A long welding fixture hangs between two faceplates, one of them driven. Its ends tilt as it sags, and the faceplates are never quite in line. I need the coupling piece for one end: it must pass weight and torque but give way to tilt.

Take the turning axis as origin. Four M16 bolts from the 320 mm faceplate come at (±40, ±122) mm, with 36 mm steel seats 20 mm in front of it. Four M16 bolts from the fixture come at (±122, ±40) mm, with 30 mm washers. The fixture's end face is 26 mm from the faceplate, and those washers take 3 mm of that.

Peak torque is 3.1 kN·m and the weight 3.5 kN. The tilt is 0.002 rad and changes direction relative to the piece in every turn. 24 a year.

The piece must be stiff in its plane and soft across it, which is what a thin flat ring does. It is laser-cut from 3 mm hard spring steel sheet and oiled.

The two sets of bolts alternate in pairs round the ring. Neighbouring bolts of different sets are 116 mm apart, and about 83 mm of that is free between the seats. A tilt of 0.002 rad moves a bolt 122 mm out by about 0.24 mm. The bending stress is 3 × 206,000 × 3 × 0.24 / 83² = 65 MPa, modest for reversing load in this steel.

The ring is 300 mm outside and 180 mm inside, so its band is 60 mm wide. Peak torque puts about 6.8 kN into each of the four free arcs. Across a 17.5 mm bolt hole that is 6,800 / (42.5 × 3) = 53 MPa. The outside stays within the faceplate.

CAD program (build123d, mm):

```python
"""Flex plate."""

from build123d import *

FLEX_D = 300
FLEX_BORE = 180
FLEX_T = 3
FACEPLATE_SCREWS = [(x, y) for x in (-40, 40) for y in (-122, 122)]
LADDER_SCREWS = [(y, x) for x, y in FACEPLATE_SCREWS]
CLEAR = {3: 3.4, 4: 4.5, 5: 5.5, 6: 6.6, 8: 9, 10: 11, 12: 13.5, 16: 17.5, 20: 22}

with BuildPart() as part:
    with BuildSketch():
        Circle(FLEX_D / 2)
        Circle(FLEX_BORE / 2, mode=Mode.SUBTRACT)
        with Locations(*FACEPLATE_SCREWS, *LADDER_SCREWS):
            Circle(CLEAR[16] / 2, mode=Mode.SUBTRACT)
    extrude(amount=FLEX_T)

result = part.part
```
